- Main button of a robot vacuum: a finger presses it, and it works one switch below.
- Datum: the underside of the trim ring round it, on the ring's axis; up is positive.
- Trim ring: round opening, 43.2 mm across at 0, 43.4 mm at its top edge at +4.6. The button must not lift out through it, and should stand slightly proud.
- Switch: plunger top at -0.7 on the axis; 0.3 mm travel, 1.6 N. It must not be held down at rest.
- Room below the ring: 44.9 mm across, down to -3.4; the circuit board lies at -5. The switch body is 6 x 6 mm, and its top is at -1.5.
- Side buttons: one on each side, left and right. Their flanges lie from -0.3 to -1.5 and come within 22.4 mm of the axis.
- Presses may land anywhere on the face, including the edge.
- Indoor use, dusty fingers; 50,000 a year.

The button has to float freely, stay captive and click wherever it is pressed. I mould it in ABS as a hollow cap 42.8 mm across, which leaves 0.2 mm all round in the ring.

A flange 44.4 mm across keeps it in. Its top lies 0.3 mm under the ring, so at rest the ring does not load the switch. A 2.6 mm stem reaches down to the plunger. Pressed at the edge, the cap tips until the far side of the flange catches the ring; it then acts as a lever and puts about twice the finger's force on the switch.

As drawn, the flange is a little too wide to float freely. It lies 0.2 mm from the side buttons' flanges; the cap's 0.2 mm of play uses that up, and the side buttons have as much play of their own, so the flanges can rub. It must come down to 44.0 mm across: that leaves 0.4 mm for the play of both, and the ring, 43.2 mm across, still keeps the button in.

The top is 1.6 mm thick and stands 0.4 mm above the ring, with a 1.2 mm edge radius for the finger. The gate sits on a flat cut 0.5 mm into the hidden flange, where it faces a side button, so its vestige cannot rub on that button's flange.

The model, in build123d:

```python
"""Centre button. The trim ring's underside lies at z = 73, and its axis at x = 60, y = 0; +z is up."""

import functools
import math
from build123d import *

DRAFT = 1
FINE_DRAFT = 0.5
COVE, SMALL_COVE = 1, 0.5  # radii in the corners between walls; the cap has the small one, about a third of its wall
GATE_RELIEF = 0.5  # a flat or a pocket, which keeps a gate's vestige off its neighbour
DECK_Z = 73
SEAM_X = 60
RING_R = 23
BEZEL_RIM = 1.4
BUTTON_Z = 78
KEY_BOARD_Z = 68
TACT_H = 4.3
BUTTON_FLANGE_Z, BUTTON_FLANGE_T = DECK_Z - 0.3, 1.2  # clear of the bezel, so that no switch is held down


def tan(degrees):
    return math.tan(math.radians(degrees))


def rect(x0, x1, y0, y1, r=0):
    with BuildSketch() as outline:
        with Locations(((x0 + x1) / 2, (y0 + y1) / 2)):
            RectangleRounded(abs(x1 - x0), abs(y1 - y0), r) if r else Rectangle(abs(x1 - x0), abs(y1 - y0))
    return outline.sketch


def disc(at, r):
    with BuildSketch() as outline:
        with Locations(at):
            Circle(r)
    return outline.sketch


def prism(outline, z0, z1, draft=0):
    """The outline at z0, drawn to z1; with draft it narrows on the way."""
    solid = Solid.extrude(Pos(0, 0, z0) * outline.faces()[0], (0, 0, z1 - z0))
    sides = [f for f in solid.faces() if f.bounding_box().size.Z > abs(z1 - z0) / 2]
    return solid.draft(sides, Plane((0, 0, z0), z_dir=(0, 0, z1 - z0)), draft) if draft else solid


def peg(at, root, tip, d, draft=FINE_DRAFT):
    """A boss, or the pin that forms a hole: d at its tip, wider at its root."""
    base = Plane((*at, root), x_dir=(1, 0, 0), z_dir=(0, 0, tip - root))
    return Solid.make_cone(d / 2 + abs(tip - root) * tan(draft), d / 2, abs(tip - root), base) if draft else Solid.make_cylinder(d / 2, abs(tip - root), base)


def edges_at(shape, z):
    return shape.edges().filter_by(lambda e: all(abs((e @ t).Z - z) < 1e-4 for t in (0, 0.5, 1)))


def rounded(solid, z, r=COVE):
    """Its edges at that height are rounded; taken away, it leaves a room with coved corners."""
    return solid.fillet(r, edges_at(solid, z))


def button(opening, top, edge, stem):
    """A hollow cap with a flange under the bezel and a stem that rests on its switch."""
    flange = opening(0.6)
    with BuildPart() as cap:
        add(prism(opening(-0.2), BUTTON_FLANGE_Z, top, DRAFT))
        fillet(cap.faces().sort_by(Axis.Z)[-1].edges(), edge)
        add(prism(flange & rect(0, 100, -100, flange.bounding_box().max.Y - GATE_RELIEF), BUTTON_FLANGE_Z - BUTTON_FLANGE_T, BUTTON_FLANGE_Z))
        add(rounded(prism(opening(-1.5), BUTTON_FLANGE_Z - BUTTON_FLANGE_T, top - 1.6, DRAFT), top - 1.6, SMALL_COVE), mode=Mode.SUBTRACT)
        add(peg(stem, top - 1.6, KEY_BOARD_Z + TACT_H, 2.6))
    return cap.part


@functools.cache
def make_centre_button():
    return button(lambda more: disc((SEAM_X, 0), RING_R - BEZEL_RIM + more), BUTTON_Z, 1.2, (SEAM_X, 0))


result = make_centre_button()
```
